- One of two blades on a chipper's roller; it shears green branches up to 45 mm against a fixed anvil.
- Datum: the roller's axis; y in the cutting direction, z outward, x along the roller.
- Seat: a flat at z 36.7, from a shoulder at y −15 to a chip pocket at y +14, 100 mm long. The shoulder is about 10 mm high.
- Threads in the seat: two M10 at x ±25, y +1.
- The edge must sweep a radius of 51 mm; the anvil stands at 52.1 mm. Nothing may project beyond the sweep.
- Speed: 2,800 rpm. Cutting force: about 1.1 kN across a 45 mm branch, estimated; allow 3 kN for shocks.
- Wet wood with some grit; it must take regrinding.
- 6,000 a year.

Green wood with grit needs a hard edge that can be reground, so the blade is O1 tool steel at 57 HRC. It is sawn from 40 x 8 mm flat bar, countersunk before hardening, then ground to 7.8 mm; the 35 degree bevel is ground last.

At 40 mm wide, its back rests on the shoulder and its edge lies at y 25, z 44.5: a radius of 51 mm. The shoulder takes the thrust along the blade, not the screws. The bevel faces the pocket and starts 11 mm behind the edge, just where the seat ends, so the full thickness is supported.

The screws mainly hold the blade down. At about 0.19 kg, it pulls outward with 0.19 x 293² x 0.041 = 0.7 kN. The cutting force runs along the sweep, 29 degrees to the blade, so it also lifts the edge, 40 mm from the back, where the screws are 16 mm from it: a shock of 3 kN loads them with 3 x 25/51 x 40/16 = 3.7 kN. Together that is about 4.4 kN, little for two M10. Their heads are countersunk flush in the outer face, inside the sweep.

The part in FreeCAD (millimetres):

```python
"""Blade, drawn from its edge: y runs toward its back, against the cutting direction, and z inward from its outer face."""

from math import radians, tan
import FreeCAD as App
import Part
from FreeCAD import Vector


def slope(angle):
    return tan(radians(angle))


ROLLER_L = 100
BLADE_W = 40
BLADE_T = 7.8
BLADE_BEVEL = 35
BLADE_HOLE = 24
BOLT_PITCH = 50


def pair(pitch):
    return (-pitch / 2, pitch / 2)


def knife(length, width, thickness, bevel):
    """A flat bar whose edge lies along x, on its working face z = 0."""
    profile = [(0, 0), (width, 0), (width, thickness), (thickness / slope(bevel), thickness), (0, 0)]
    wire = Part.makePolygon([Vector(-length / 2, y, z) for y, z in profile])
    return Part.Face(wire).extrude(Vector(length, 0, 0))


blade = knife(ROLLER_L, BLADE_W, BLADE_T, BLADE_BEVEL)
for x in pair(BOLT_PITCH):
    center = Vector(x, BLADE_HOLE, 0)
    blade = blade.cut(Part.makeCylinder(5.5, BLADE_T, center))
    blade = blade.cut(Part.makeCone(11.2, 0, 11.2 / slope(90 / 2), center))

result = blade
Part.show(result)
```
